- Closes the bay for two AAA cells in the back of a rowing machine's display, and keeps the cells in their holder. A user opens it without tools, perhaps once a year.
- Datum: the outside of the display's back, a moulded wall 2 mm thick.
- Opening: 64 x 28 mm. Along both long sides a step 1 mm deep widens it to 31 mm.
- Behind the wall there is free space at both short ends, from 27 mm off the middle outward.
- The cells lie lengthwise with their nearest surface 5.35 mm below the datum.
- The door should finish flush with the back.
- Indoor use, with sweat and the odd drop to the floor.
- 20,000 a year.

A door that opens by hand and lies flush suits one ABS moulding with its own snaps, with no screws or loose clips.

The plate is 63.7 x 30.6 mm and 1 mm thick. It fills the step and leaves 0.15 to 0.2 mm of play at each edge. At each short end a leg, 10 mm wide, reaches 5.5 mm in, and a 0.8 mm barb catches about 0.65 mm behind the wall. The barb's shoulder slopes at 45°, so a pull releases it.

The legs are too short to bend. The thin plate bows instead: each end turns about 0.65 / 2.3 = 0.28 rad, which strains the plate by 0.5 × 2 × 0.28 / 64 = 0.4%, little for ABS.

A notch 12 mm wide and 4 mm deep in one long edge lets a fingernail in under the door. Two cross ribs on the inside end 5.2 mm deep, just short of the cells, so they hold them in without pushing the door open. They run across the door and leave it free to bow.

CAD program (CadQuery, mm):

```python
"""Cell door. Snaps into the bay by a barbed leg at each end."""

import cadquery as cq

SIDES = -1, 1
SHELL_WALL = 2
BAY = (64, 28, 17)

DOOR_T = 1
DOOR_HALF, BARB = BAY[0] / 2 - 0.15, 0.8

half = [(DOOR_HALF, 0), (DOOR_HALF, SHELL_WALL), (DOOR_HALF + BARB, SHELL_WALL + BARB), (DOOR_HALF - 0.2, 5.5), (DOOR_HALF - 1, 5.5), (DOOR_HALF - 1.1, DOOR_T), (0, DOOR_T), (0, 0)]

door = (
    cq.Workplane("XY")
    .box(2 * DOOR_HALF, BAY[1] + 2.6, DOOR_T, centered=(True, True, False))
    .edges("|Z")
    .fillet(0.5)
)
notch = (
    cq.Workplane("XY", origin=(0, BAY[1] / 2 + 1.3, 0))
    .box(12, 8, DOOR_T, centered=(True, True, False))
    .edges("|Z")
    .fillet(3)
)
legs = (
    cq.Workplane("XZ")
    .polyline(half)
    .close()
    .extrude(5, both=True)
    .mirror("YZ", union=True)
)
door = door.cut(notch).union(legs)

rib = cq.Sketch().rect(1.2, 20).vertices().fillet(0.3)
for s in SIDES:  # ribs that keep the cells in
    door = door.union(
        cq.Workplane("XY", origin=(s * 12, 0, DOOR_T))
        .placeSketch(rib)
        .extrude(5.2 - DOOR_T, taper=0.5)
    )

result = door
```
